In a robot joint's holding brake, four springs of 31 N push this piece rearward onto a friction ring of 73 × 57 mm, and a coil pulls it 0.2 mm forward to release. Count from the magnet's pole face, 0.2 mm ahead of the piece when closed. The inner pole spans 46 to 59 mm diameter, the outer 71.4 to 86 mm, and 0.45 mWb must cross from one to the other. The 5 mm springs press on a 78.8 mm circle at 45 degrees and every 90. Three fixed 5 mm posts on the same circle, at 60 degrees and every 120, guide the piece and take its 1.2 N m of braking torque. Four screws on an 88 mm circle, from 15 degrees, must stay reachable from behind. A 44 mm sleeve turns inside, and the housing's bore is 93.4 mm. The friction ring starts 2.7 mm from the pole face. Dry surroundings; 500 a year.

The piece has to be magnetic, flat and free to slide, which suits a mild steel disc. It is cut by laser and ground on both faces. Phosphating follows, without oil. It coats the friction face too, so that face gets a last light grind to bare steel.

Thickness is 2.5 mm, which fills the space between gap and friction ring. The flux crosses π × 59 × 2.5 = 463 mm² at the edge of the inner pole, so 0.45 mWb makes about 1.0 T, with room before the steel saturates. Outside and bore, 86 and 46 mm, match the pole faces, and the bore clears the turning sleeve by 1 mm.

Three slots 5.3 mm wide ride on the posts with 0.15 mm a side. Each post takes only 1.2 / 0.0394 / 3 = 10 N. The slots are open at the rim. Four scallops of 3 mm radius let a driver reach the screws, so the brake can come out in one piece.

The part in FreeCAD (millimetres):

```python
"""Brake armature. z = 0 is its front face, 0.2 mm behind the magnet's pole face when the brake is closed, and z points to the rear."""

import FreeCAD as App
import Part
from FreeCAD import Vector


def spaced(count, *firsts):
    """Angles of one or more even patterns."""
    return sorted((first + k * 360 / count) % 360 for first in firsts for k in range(count))


BRAKE_D = 86
BRAKE_BORE = 46
BRAKE_PCD = 88
BRAKE_SCREWS = spaced(4, 15)
SCALLOP_D = 6
POST_PCD = 78.8
POSTS = spaced(3, 60)
SPACER_NOTCH = 5.3
ARMATURE_T = 2.5
ARMATURE_BORE = BRAKE_BORE

ORIGIN = Vector(0, 0, 0)
Z_AXIS = Vector(0, 0, 1)


def notches(pcd, angles, width, reach, thickness):
    """Round-ended slots that run outward from a hole circle."""
    r = width / 2
    x1 = pcd / 2
    x2 = x1 + reach
    outline = Part.Wire([
        Part.Arc(Vector(x1, r, 0), Vector(x1 - r, 0, 0), Vector(x1, -r, 0)).toShape(),
        Part.LineSegment(Vector(x1, -r, 0), Vector(x2, -r, 0)).toShape(),
        Part.Arc(Vector(x2, -r, 0), Vector(x2 + r, 0, 0), Vector(x2, r, 0)).toShape(),
        Part.LineSegment(Vector(x2, r, 0), Vector(x1, r, 0)).toShape(),
    ])
    slot = Part.Face(outline).extrude(Vector(0, 0, thickness))
    return [slot.rotated(ORIGIN, Z_AXIS, a) for a in angles]


def brake_disc(bore, thickness):
    """Its scallops let the brake's own screws through, so that the brake comes out in one piece."""
    disc = Part.makeCylinder(BRAKE_D / 2, thickness)
    disc = disc.cut(Part.makeCylinder(bore / 2, thickness))
    # The rim's seam goes into a scallop, which keeps each arc of the rim whole
    disc = disc.rotated(ORIGIN, Z_AXIS, BRAKE_SCREWS[0])
    scallop = Part.makeCylinder(SCALLOP_D / 2, thickness, Vector(BRAKE_PCD / 2, 0, 0))
    return disc.cut([scallop.rotated(ORIGIN, Z_AXIS, a) for a in BRAKE_SCREWS])


armature = brake_disc(ARMATURE_BORE, ARMATURE_T)
armature = armature.cut(notches(POST_PCD, POSTS, SPACER_NOTCH, 6, ARMATURE_T))

result = armature
Part.show(result)
```
